A NEMA 56C motor has to bolt to our worm gearbox and come off again with the oil still in. This part joins the two. Distances run from the housing's end face towards the motor.

Housing side: 52 mm bore, face 84 mm across, four M6 threads on a 66 mm circle at 45°, gasket 0.42 mm when clamped.

Motor side: face at 48.4 mm, 165 mm across, with a pilot of 114.3 x 3.5 mm. Four 3/8-16 screws on 149.2 mm at 45° enter the motor from the gearbox side.

Between them, the worm's 28 mm hollow end turns at 1,750 rpm and stops at 37 mm. It needs a 28 x 40 x 7 mm oil seal that can be changed once the motor is off. With the motor off, nothing else holds this end of the worm up.

Allow for a 12 kg motor with its weight 150 mm beyond the face: 18 N m. Yearly need: 3,000.

The two bolt circles differ widely, 66 and 149.2 mm, so the part is a bell. Sand-cast iron gives that shape directly. Turning then puts the 51.93 mm spigot and the 114.3 mm pilot recess on one axis. The recess is 4.5 mm deep, so the 3.5 mm pilot never bottoms.

The M6 screws stand inside the bell, on a floor 15 mm from the gasket face. The motor's weight pulls two of them with about 118 N x 198 mm / 47 mm / 2 = 250 N each. The seal presses into the same floor from the motor side, so it can be changed without removing the flange.

Behind the seal a 28.5 mm hole surrounds the 28 mm worm end. It does not touch in running, but lets the worm drop only 0.25 mm when the motor is off.

Four 38 mm ribs stiffen the bell. The pockets between them give the motor screws room, and their spot faces leave 9.5 mm of iron under the washers.

The model, in CadQuery:

```python
"""Motor flange; z runs towards the motor from the flange's gasket face, 0.42 mm beyond the housing's end face."""

import math
import cadquery as cq

DRAFT = 2
SLIP = 0.07
LEAD_IN = 1
UNC, PIPE = 9.525, 13.157  # 3/8-16 and R1/4
CLEAR = {3: 3.4, 4: 4.5, 6: 6.6, UNC: 10.5, PIPE: 13.5}
END_D = 84
END_BORE = 52
END_PCD = 66
SPIGOT_L = 4.5
SPOT = 1.5
FLANGE_SPOT_D = 18
FLANGE_D, FLANGE_L, FLANGE_T, NECK_L, BELL_D, FLANGE_RIB, FLANGE_RIB_D = 165, 48, 11, 8, 125, 38, 156
BELL_FLOOR, BELL_FLOOR_D, BELL_MOUTH, FLANGE_SEAL, FLANGE_HOLE = 15, 79, 108, 7.5, 28.5  # the hole steadies the worm while the motor is off
PILOT_D = 114.3
PILOT_H = 3.5
C_PCD = 149.2
INPUT_SEAL = (28, 40, 7)


def outline(*corners):
    """A polygon; a third number rounds that corner."""
    points = [c[:2] for c in corners]
    flat = cq.Sketch().polygon(points + points[:1])
    for x, y, r in (c for c in corners if len(c) == 3):
        flat = flat.reset().vertices(cq.NearestToPointSelector((x, y, 0))).fillet(r)
    return flat.reset()


def turn(*corners):
    """Revolves a section of (radius, z) corners about z."""
    return cq.Workplane("XZ").placeSketch(outline(*corners)).revolve(360, (0, 0, 0), (0, 1, 0))


def drill(pcd, z, d, depth):
    """Four holes on a bolt circle, from z down."""
    return cq.Workplane("XY", origin=(0, 0, z)).polarArray(pcd / 2, 45, 360, 4).circle(d / 2).extrude(-depth)


def pockets(rib, bell):
    """The four hollows between a cross of broad ribs, from z = 0 up."""
    height, side = FLANGE_L - FLANGE_T, FLANGE_D / 2
    middle = (rib + side) / 2
    mouth = side + 2 * height * math.tan(math.radians(2 * DRAFT))
    pocket = (
        cq.Workplane("XY", origin=(middle, middle, 0))
        .rect(mouth, mouth)
        .workplane(offset=height)
        .rect(side, side)
        .loft(ruled=True)
        .cut(turn(*bell))
        .edges("not <Z")
        .fillet(2)
    )
    return [pocket.rotate((0, 0, 0), (0, 0, 1), a) for a in range(0, 360, 90)]


def flange_outside():
    back, r = FLANGE_L - FLANGE_T, FLANGE_D / 2
    bell = turn((0, 0), (END_D / 2, 0), (END_D / 2 + 0.5, NECK_L, 3), (FLANGE_RIB_D / 2, back, 3), (r, back), (r, FLANGE_L), (0, FLANGE_L))
    core = [(0, 0), (END_D / 2 + 1, 0), (END_D / 2 + 2, NECK_L, 5), (BELL_D / 2, back), (0, back)]
    for pocket in pockets(FLANGE_RIB, core):
        bell = bell.cut(pocket)
    return bell


RECESS_AT = FLANGE_L - PILOT_H - 1
FLANGE_BORES = [(PILOT_D / 2, FLANGE_L), (PILOT_D / 2, RECESS_AT), (BELL_MOUTH / 2, RECESS_AT), (BELL_MOUTH / 2, FLANGE_L - FLANGE_T),
                (BELL_FLOOR_D / 2, BELL_FLOOR), (INPUT_SEAL[1] / 2 + 0.3, BELL_FLOOR), (INPUT_SEAL[1] / 2, BELL_FLOOR - LEAD_IN),
                (INPUT_SEAL[1] / 2, FLANGE_SEAL), (FLANGE_HOLE / 2, FLANGE_SEAL), (FLANGE_HOLE / 2, -SPIGOT_L)]

flange = (
    flange_outside()
    .union(cq.Workplane("XY").circle((END_BORE - SLIP) / 2).extrude(-SPIGOT_L))
    .cut(turn((0, FLANGE_L), *FLANGE_BORES, (0, -SPIGOT_L)))
    .cut(drill(END_PCD, BELL_FLOOR, CLEAR[6], BELL_FLOOR))
    .cut(drill(C_PCD, FLANGE_L, CLEAR[UNC], FLANGE_T))
    .cut(drill(C_PCD, FLANGE_L - FLANGE_T + SPOT, FLANGE_SPOT_D, SPOT))
)

result = flange
```
